Upper half of a lit propeller that whirls at 930 rpm on a toy robot's head. Datum: spin axis, with z 0 at the seam between the halves; the blades lie along x; mm.

- Lower half: ABS, two blades 79 over the tips and 9.6 wide with R3.5 corners, and a round hub Ø21. The seam should close all round.
- It has sockets Ø2.08, 2.3 deep, at x ±34.
- Two tapping screws 2 × 6 come up through it at y ±6.9, from seats at z −2.5; its pads there end at z −1.3.
- Lamp strip: 62 × 6.6 × 0.8, lying in the lower half with its top at z −0.2. It must not rattle. The lamps shine upward and need about 1 of height.
- Children grab the blades and the robot lands on its head; no sharp edges.
- 300,000 a year.

Light has to pass through the whole piece, so it is moulded in tinted clear ABS, the lower half's own plastic, which also lets the seam be cemented.

Each blade is a shallow tray with 1.1 mm walls, rounded 1.2 mm along its top edges. Closed by the lower half it becomes a box, much stiffer than a flat strip. Its ceiling is at z 1.0, which leaves 1.2 mm above the strip for the lamps. Two small pads come down to within 0.05 mm of the strip and keep it from lifting. They don't grip it, and the lower half's trough, 7.4 mm wide, leaves it 0.4 mm of play on each side, in which it would rattle. So before the seam is cemented, a dot of silicone adhesive at each end fills the 0.4 mm between the strip's edge and the trough's wall. It is a neutral-cure grade, which spares the strip's copper, and it must stay off the seam, for cement doesn't take on silicone.

The hub is a dome 12.9 mm high with a 1.3 mm wall and a small nub on top. From the dome a fairing runs out along each blade and sinks from about 4 mm above the seam to the blade's own 2.1 mm, so the section is deepest where a grabbed blade bends most. Two stub wings stand across the blades. Their top edges are rounded 2 mm and their lower edges, at z 4.2, 0.5 mm; left square, these would be sharp edges on a whirling part that children grab. The mould's halves meet at the top of the lower round, at z 4.7.

Pegs of 2 mm at x ±34 line up the tips. Two screw posts reach down to the lower half's pads and are tied to the dome by webs.

The model, in CadQuery:

```python
"""Propeller top."""

import math

import cadquery as cq

BOTH = (-1, 1)
CORE_DRAFT = 0.6
SHUT_OFF = 3.5  # degrees, on the edges of openings, where the mould's halves shut on each other
BLADE_BOARD = (62, 6.6)
BLADE_BOARD_T = 0.8
SPAN = 79
BLADE_W = 9.6
BLADE_T = 4.2
BLADE_WALL = 1.1
DOME_D = 21
DOME_HIGH = 12.9
NUB_D = 5
STUB_W, STUB_REACH, STUB_Z, STUB_T = 12.5, 17, 4.2, 3
STUB_EDGE_R = 0.5  # on the stub wings' lower edges; the mould's halves meet at its top
BLEND = [(7, 6.5), (10.8, 3.9), (13.5, 2.9), (18, 2.4), (25, 1.9)]  # the dome flows into each blade: x, height
TIP_PEG_X, TIP_PEG_D, HUB_SCREW_Y, HUB_SEAT_Z = 34, 2, 6.9, -2.5
UP = (True, True, False)


def blade():
    """The upper half of the two blades."""
    return (
        cq.Workplane()
        .box(SPAN, BLADE_W, BLADE_T / 2, centered=UP)
        .edges("|Z").fillet(3.5)
        .faces(">Z").edges().fillet(1.2)
    )


def dome(inset=0):
    r, ball, top = DOME_D / 2 - inset, DOME_D / 2 - 0.2 - inset, DOME_HIGH - inset
    mid = ball * math.sqrt(0.5)
    return (
        cq.Workplane("XZ")
        .moveTo(0, 0)
        .lineTo(r, 0)
        .lineTo(ball, top - ball)
        .threePointArc((mid, top - ball + mid), (0, top))
        .close()
        .revolve(360, (0, 0), (0, 1))
    )


def blend(s):
    half = BLADE_W / 2 - 0.35
    sections = []
    for x, high in BLEND:
        pull = (4 * high - 1) / 3
        section = (
            cq.Workplane("YZ", origin=(s * x, 0, 0))
            .bezier([(-half, 1), (-half + 0.1, pull), (half - 0.1, pull), (half, 1)])
            .close()
        )
        sections.append(section.val())
    return cq.Workplane(obj=cq.Solid.makeLoft(sections))


def under_stubs():
    """The room below the stub wings, up to the top of their lower edges' round."""
    high = STUB_Z + STUB_EDGE_R
    half = STUB_W / 2
    foot = half + high * math.tan(math.radians(SHUT_OFF))
    return (
        cq.Workplane("XZ")
        .polyline([(-foot, 0), (foot, 0), (half, high), (-half, high)])
        .close()
        .extrude(STUB_REACH + 2, both=True)
    )


inner = BLADE_T / 2 - BLADE_WALL
top = blade().union(dome())
for s in BOTH:
    top = top.union(blend(s))
top = top.union(cq.Solid.makeCone(NUB_D / 2, NUB_D / 2 - 1.3, 1.6, cq.Vector(0, 0, DOME_HIGH - 0.8)))

stubs = (
    cq.Workplane(origin=(0, 0, STUB_Z))
    .box(STUB_W, 2 * STUB_REACH, STUB_T, centered=UP)
    .edges("|Z").fillet(4.5)
    .faces(">Z").edges().fillet(2)
    .faces("<Z").edges().fillet(STUB_EDGE_R)
)
top = top.union(stubs)
skirt = cq.Workplane(obj=cq.Solid.makeCone(DOME_D / 2 + 0.02, DOME_D / 2 + 0.1, STUB_Z + STUB_EDGE_R))
top = top.union(skirt.intersect(under_stubs()))  # draft under the stub wings
top = top.cut(dome(1.3))

hollow = (
    cq.Workplane()
    .box(SPAN - 2 * BLADE_WALL, BLADE_W - 2 * BLADE_WALL, inner, centered=UP)
    .edges("|Z").fillet(2.4)
)
top = top.cut(hollow)

outside = cq.Workplane(origin=(0, 0, 1)).box(40, 40, 19, centered=UP).cut(dome(0.6))
for s in BOTH:  # screw posts
    foot = cq.Vector(0, s * HUB_SCREW_Y, HUB_SEAT_Z + 1.2)
    web = (
        cq.Workplane(origin=(0, s * (HUB_SCREW_Y + 2), 0))
        .rect(3.4, 4)
        .extrude(8, taper=-CORE_DRAFT)
        .intersect(dome(0.5))
    )
    post = cq.Workplane(obj=cq.Solid.makeCone(2, 2.15, 14, foot)).cut(outside)
    top = top.union(post).union(web)
    top = top.cut(cq.Solid.makeCone(0.82, 0.74, 7.5, foot))

pegs = (  # pegs that locate the tips
    cq.Workplane(origin=(0, 0, inner + 0.2))
    .pushPoints([(s * TIP_PEG_X, 0) for s in BOTH])
    .circle(TIP_PEG_D / 2)
    .extrude(-3.2)
)
pads = (  # pads that hold the lamp strip down; silicone at its ends keeps it from rattling
    cq.Workplane(origin=(0, 0, inner + 0.2))
    .pushPoints([(s * (BLADE_BOARD[0] / 2 - 1), 0) for s in BOTH])
    .rect(1.2, 4)
    .extrude(-(2 * inner + 0.15 - BLADE_BOARD_T))
)
top = top.union(pegs).union(pads)

result = top
```
